An AGV carries its load on sliding box-section arms. Design the side plate of such an arm; each has two, one on each side.

Datum: the arm's tip, with lengths measured back and heights from the top of the bottom flange. The flanges, 108 mm wide and 12 mm thick, are 131 mm apart and run back to 905 mm. An end plate closes the box with its rear face at 125 mm. The pin of the arm's actuator, 16 mm in diameter, crosses both side plates at 151 mm back and 34 mm up, and pulls or pushes with up to 2.5 kN. From the tail, a cable duct 20 mm high with leads behind it comes in through the side, centred 65 mm up and up to 90 mm deep.

At full reach, a 75 mm long shoe under the arm presses up with 42 kN. The shear behind it is 28 kN, which an 80 mm long shoe on top of the arm's tail passes to the roof of its slot. Two side plates share both. We need 80 a year.

The thickness must bear the tail's force beside the notch, worked out below, and the lower shoe's 42 kN. Each plate takes 21 kN over 75 mm of length, so 8 mm of steel sees 21,000/600 = 35 MPa. That leaves ample reserve if the shoe bears on one edge. The plate is S355, laser-cut and welded between the flanges.

It is a plain rectangle, 780 × 131 mm, that fills the space from the end plate to the tail.

The duct gets a notch 24 mm high and 95 mm deep, open at the tail, with 2 mm above and below. Its inner end is a half circle, so no sharp corner starts a crack. As it is open at the tail, the 54 mm of height above it carry the upper shoe's force alone, and the shear there is 14,000/(54 × 8) = 32 MPa. This strip is also a cantilever. With its half of the top flange, 54 × 12 mm, it has a section modulus of 8,400 mm³ at the notch's edge. Even if the shoe bears only at the very tail, the bending stress is 14,000 × 95/8,400 = 158 MPa, less than half of the 355 MPa at which the steel yields.

The actuator's pin passes a 16.3 mm hole. At 1.25 kN for each plate the pressure is only 10 MPa, so the hole needs no boss or bush. Both sides of the arm use the same piece.

The part in FreeCAD (millimetres):

```python
"""Web: the arm's side plate. The arm's tip is at x = 0, with the tail toward -x; the top of the bottom flange is at y = 359."""

import FreeCAD as App
import Part
from FreeCAD import Vector

PLATE = 12
SLOT_Z = 341
ROOF_Z = 509
PLUG_AT = (-88, 424)
NOTCH = (95, 24)
ARM_L = 905
WEB_T = 8
SHOE_T = 6
SLIDE_PLAY = 1
ARM_Z = SLOT_Z + SHOE_T
ARM_TOP = ROOF_Z - SHOE_T - SLIDE_PLAY
WEB_Z = (ARM_Z + PLATE, ARM_TOP - PLATE)
END_PLATE_X = -125
ROD_PIN = (-151, 393)
ROD_PIN_D = 16

notch_r = NOTCH[1] / 2
notch_end = -ARM_L + NOTCH[0]
notch_low = Vector(notch_end - notch_r, PLUG_AT[1] - notch_r, 0)
notch_high = Vector(notch_end - notch_r, PLUG_AT[1] + notch_r, 0)

outline = Part.makePolygon([
    notch_low,
    Vector(-ARM_L, notch_low.y, 0),
    Vector(-ARM_L, WEB_Z[0], 0),
    Vector(END_PLATE_X, WEB_Z[0], 0),
    Vector(END_PLATE_X, WEB_Z[1], 0),
    Vector(-ARM_L, WEB_Z[1], 0),
    Vector(-ARM_L, notch_high.y, 0),
    notch_high,
])
# passes the lead duct
notch_arc = Part.Arc(notch_high, Vector(notch_end, PLUG_AT[1], 0), notch_low).toShape()

profile = Part.Face(Part.Wire(outline.Edges + [notch_arc]))
web = profile.extrude(Vector(0, 0, WEB_T))

pin_hole = Part.makeCylinder((ROD_PIN_D + 0.3) / 2, WEB_T + 2, Vector(*ROD_PIN, -1))

result = web.cut(pin_hole)
Part.show(result)
```
